A motor lead and a water hose, each 8 mm thick, run along the inside of a brush hood. They need a cover against the turning bristles. Datum: the brush's axis and mid-length, x along it, y across, z up from the glass.

- The bristles sweep a radius of 70 mm about z = 70.
- A flat beam, 6 mm thick, has its inner face at y = -91. The hood's flange, 1.5 mm thick, lies on it down to z = 74.
- Lead and hose run at y = -84, z = 62. Cover them from x = -495 to 550; other parts begin at -536 and 555.
- M4 × 12 screws come through beam and flange at x = ±200 and ±275, z = 87. They also hold the hood and need threads on the brush side.

Spray gets in everywhere and has to drain. The cover must come off for repairs. Make 400 a year.

Only 84 - 70 - 4 = 10 mm lies between bristles and lead, so the cover has to be thin. I fold it from 1 mm 5052 sheet, laser-cut, 1,054 mm long from x = -500 to 554.

An upright flange lies on the hood's flange. Below it the sheet slopes out to a wall at y = -79, which leaves 1 mm to lead and hose on the inside and 8 mm to the bristles on the outside. The wall runs down to z = 48, where a lip turns back under the lead and stops 1 mm short of the beam. It keeps the lead from dropping out, and water drains through the gap.

One millimetre of sheet cannot hold a thread, so four M4 clinch nuts sit in 5.4 mm holes in the flange. The hood's screws reach them through 6 + 1.5 + 1 = 8.5 mm and hold the cover too.

The model, in CadQuery:

```python
"""Lane duct. It covers lead and hose along the beam, 8 from the bristles. Its flange carries the nuts of the hood's screws; water drains past its lower lip."""

import math
import cadquery as cq

CLINCH = {4: (5.4, 7.9), 5: (6.4, 8.7)}  # shank, body
HEAD_X = 600
HOOD_T = 1.5
HOOD_Y = 91
HOOD_SCREW_X, HOOD_SCREW_Z = (-275, -200, 200, 275), 87
CAP_WALL = 5
GUARD_R = 36
DUCT_T, DUCT_IDLE_X, DUCT_Y, DUCT_LOW, DUCT_KNEE, DUCT_TOP = 1, -500, -79, 48, 79, 96
LEADS = {"supply": 12, "track": 9, "brush": 8, "signal": 4, "link": 3}  # outside diameters

LEAD_X = HEAD_X - CAP_WALL - LEADS["brush"] / 2  # the motor's lead, lying on the end cap
DUCT_MOTOR_X, DUCT_FLANGE_Y = LEAD_X - GUARD_R - 1, HOOD_T - HOOD_Y

slope_end = DUCT_KNEE - (DUCT_Y - DUCT_FLANGE_Y)
shift = DUCT_T * math.tan(math.radians(22.5))  # between the two sides' corners at a 45 degree bend
near = [
    (DUCT_FLANGE_Y, DUCT_TOP),
    (DUCT_FLANGE_Y, DUCT_KNEE),
    (DUCT_Y, slope_end),
    (DUCT_Y, DUCT_LOW),
    (1 - HOOD_Y, DUCT_LOW),
]
far = [
    (DUCT_FLANGE_Y + DUCT_T, DUCT_TOP),
    (DUCT_FLANGE_Y + DUCT_T, DUCT_KNEE + shift),
    (DUCT_Y + DUCT_T, slope_end + shift),
    (DUCT_Y + DUCT_T, DUCT_LOW - DUCT_T),
    (1 - HOOD_Y, DUCT_LOW - DUCT_T),
]

duct = (
    cq.Workplane("YZ", origin=(DUCT_IDLE_X, 0, 0))
    .polyline(near + far[::-1])
    .close()
    .extrude(DUCT_MOTOR_X - DUCT_IDLE_X)
)

# inside and outside of the bends
for radius, corners in (
    (1.5 * DUCT_T, (far[1], near[2], near[3])),
    (2.5 * DUCT_T, (near[1], far[2], far[3])),
):
    duct = (
        duct.edges("|X")
        .filter(lambda e: any(math.dist((e.Center().y, e.Center().z), c) < 0.01 for c in corners))
        .fillet(radius)
    )

holes = (
    cq.Workplane("XZ", origin=(0, DUCT_FLANGE_Y, 0))
    .pushPoints([(x, HOOD_SCREW_Z) for x in HOOD_SCREW_X])
    .circle(CLINCH[4][0] / 2)
    .extrude(-DUCT_T)
)

result = duct.cut(holes)
```
